- Keeps the copper winding of a 400 V servo motor off the steel in one slot of the stator.
- The slot lies between two teeth, each 10 mm wide and 30 degrees apart. Along a tooth's centreline it runs from 36 to 56 mm from the axis, with corners of 0.6 mm. The stack is 50.8 mm long, and its sheets have slight burrs.
- Toward the axis the slot has a 3.2 mm mouth, through which a needle 2.2 mm thick lays the wire after the liner is in.
- At both ends, insulating caps stand on the teeth, with flanges at 36 and 56 mm; the liner must close the path to the steel beside them.
- The winding may reach 150 °C and is impregnated afterwards.
- Slot room is scarce: every tenth costs copper.
- 60,000 a year.

Film takes the least room, and PPSU keeps its strength at 180 °C. I use 0.25 mm, cut flat by laser and creased hot over a form, so that it springs out against the slot.

It follows the slot in one piece: under one tooth's tip, out along its flank, across the bottom and back along the next tooth. No seam faces the copper. A play of 0.06 mm lets it slide past the burrs.

The edges end just past the tooth tips, 8.2 mm from each tooth's centreline. That covers the corners of the steel and still leaves 2.8 mm between the edges for the 2.2 mm needle.

Lengthwise it measures 55.8 mm and stands 2.5 mm out of the stack at each end, beside the caps, which lengthens the path from wire to steel. The impregnation bonds it in place.

CAD program (CadQuery, mm):

```python
"""Slot liner. Lines one slot from tooth tip to tooth tip, and leaves its mouth open for the needle."""

from math import cos, radians, sin, tan
import cadquery as cq

TEETH = 12
TOOTH_ANGLE = 360 / TEETH
STACK_L = 50.8
TOOTH_W = 10
SLOT_IN = 36
SLOT_OUT = 56
SLOT_CORNER = 0.6
LINER_T, LINER_OVER, LINER_TIP, LINER_PLAY = 0.25, 2.5, 8.2, 0.06  # the play lets it slide past the sheets' burrs


def polar(r, angle):
    return r * cos(radians(angle)), r * sin(radians(angle))


def lean(depth, angle):
    """How far a line at this angle leans sideways over a depth."""
    return depth * tan(radians(angle))


def across_slot(corners):
    """Corners beside the tooth that points along y, followed by their mirror images beside the next tooth."""
    c, s = polar(1, TOOTH_ANGLE)
    return corners + [(y * s - x * c, y * c + x * s, *radius) for x, y, *radius in reversed(corners)]


def skin(t):
    corner = SLOT_CORNER - t
    side = across_slot([(LINER_TIP, SLOT_IN + t), (TOOTH_W / 2 + t, SLOT_IN + t, corner), (TOOTH_W / 2 + t, SLOT_OUT - t, corner)])
    return [*side[:3], (lean(SLOT_OUT - t, TOOTH_ANGLE / 2), SLOT_OUT - t, corner), *side[3:]]


corners = skin(LINER_PLAY) + skin(LINER_PLAY + LINER_T)[::-1]

liner = (
    cq.Workplane("XY", origin=(0, 0, -LINER_OVER))
    .polyline([c[:2] for c in corners])
    .close()
    .extrude(STACK_L + 2 * LINER_OVER)
)
for u, v, radius in (c for c in corners if len(c) == 3):
    liner = liner.edges(cq.selectors.NearestToPointSelector((u, v, STACK_L / 2))).fillet(radius)

result = liner
```
